This double gear is the first reduction after the motor in a robot vacuum's wheel drive, running greased at about 1,330 rpm on a fixed 2 mm steel pin between a case floor and a cover 10.5 mm above it. With heights from that floor, it is driven by an acetal pinion (module 0.5, 12 teeth, shift +0.3, 0.6 to 5.2 mm) 14.25 mm away, and drives an acetal wheel (module 0.6, 48 teeth, shift −0.3, 6.3 to 9.3 mm) 18 mm away, whose own 11.6 mm pinion fills the space below that wheel. It passes 0.0375 N m when the drive is at its peak, and 120,000 are needed a year.

Both mating gears are acetal, so this one is nylon 6: unlike plastics wear less on each other. Moulding makes wheel and pinion in one piece, with no joint to slip.

The centre distances fix the teeth. A 45-tooth wheel of module 0.5 gives 3.75:1, and its 11.6 mm tip radius passes the neighbouring 11.6 mm pinion by 0.6 mm. The 12-tooth pinion of module 0.6 is shifted by +0.3, which thickens its roots. At peak it carries 0.0375/0.0036 = 10.4 N over 3 mm of face, about 23 MPa.

The wheel is 3.5 mm wide, within the motor pinion's length. A 1.4 mm recess keeps its web near the thickness of the other walls. The hub is 10.1 mm long, which leaves 0.4 mm of end play, and the bore is 2.12 mm for running on the pin.

The part in CadQuery (millimetres):

```python
"""First gear, about its pin's axis; z = 0 lies 2 mm below the case floor, so heights from the floor are z - 2."""

from math import acos, cos, degrees, pi, radians, sin, tan
import cadquery as cq

LEAD_IN = 0.3
WHEEL_TRAIN = ((0.5, 12, 45), (0.6, 12, 48), (0.8, 12, 48))  # module, pinion, wheel: 60 to 1


def polar(r, angle):
    return r * cos(radians(angle)), r * sin(radians(angle))


def teeth(module, count, pinion, start, end):
    """Involute gear, 20 degrees. A pinion is shifted +0.3 and has a tooth toward -x; a wheel -0.3, with a gap toward +x."""
    shift, pitch_r = 0.3 if pinion else -0.3, module * count / 2
    base, root, tip = pitch_r * cos(radians(20)), pitch_r + module * (shift - 1.25), pitch_r + module * (shift + 0.95)
    thick = module * (pi / 2 + 2 * shift * tan(radians(20)) - 0.09)  # 0.18 module of backlash in each pair

    def involute(a):
        return tan(a) - a

    def half(r):
        return degrees(thick / (2 * pitch_r) + involute(radians(20)) - involute(acos(min(base / r, 1))))

    flank, first, pitch = (root, (root + 1.3 * tip) / 2.3, tip), 180 if pinion else 180 / count, 360 / count
    profile = cq.Workplane("XY", origin=(0, 0, start))
    for k in range(count):
        middle = first + k * pitch
        up = [polar(r, middle - half(r)) for r in flank]
        down = [polar(r, middle + half(r)) for r in flank[::-1]]
        profile = profile.lineTo(*up[0]) if k else profile.moveTo(*up[0])
        profile = profile.threePointArc(up[1], up[2]).lineTo(*down[0]).threePointArc(down[1], down[2])
    return profile.close().extrude(end - start)


driven = WHEEL_TRAIN[0]
wheel_z = (3, 6.5)
driving = WHEEL_TRAIN[1]
pinion_z = (6.5, 12.3)
hub_z = (2.2, 12.3)
pin = 2

wheel = teeth(driven[0], driven[2], False, *wheel_z)
pinion = teeth(*driving[:2], True, *pinion_z)
hub = cq.Workplane("XY", origin=(0, 0, hub_z[0])).circle(pin / 2 + 1.3).extrude(hub_z[1] - hub_z[0])

root = driven[0] * (driven[2] / 2 - 1.55)
recess = (
    cq.Workplane("XY", origin=(0, 0, wheel_z[0]))
    .circle(root - 1.6)
    .circle((pin + 5) / 2)
    .extrude(1.4)
)

# the pin's hole, with a lead-in at the bottom
bore_r = (pin + 0.12) / 2
bore = (
    cq.Workplane("XZ")
    .polyline([
        (0, hub_z[0]),
        (bore_r + LEAD_IN, hub_z[0]),
        (bore_r, hub_z[0] + LEAD_IN),
        (bore_r, hub_z[1]),
        (0, hub_z[1]),
    ])
    .close()
    .revolve(360, (0, 0), (0, 1))
)

result = wheel.cut(recess).union(pinion).union(hub).cut(bore)
```
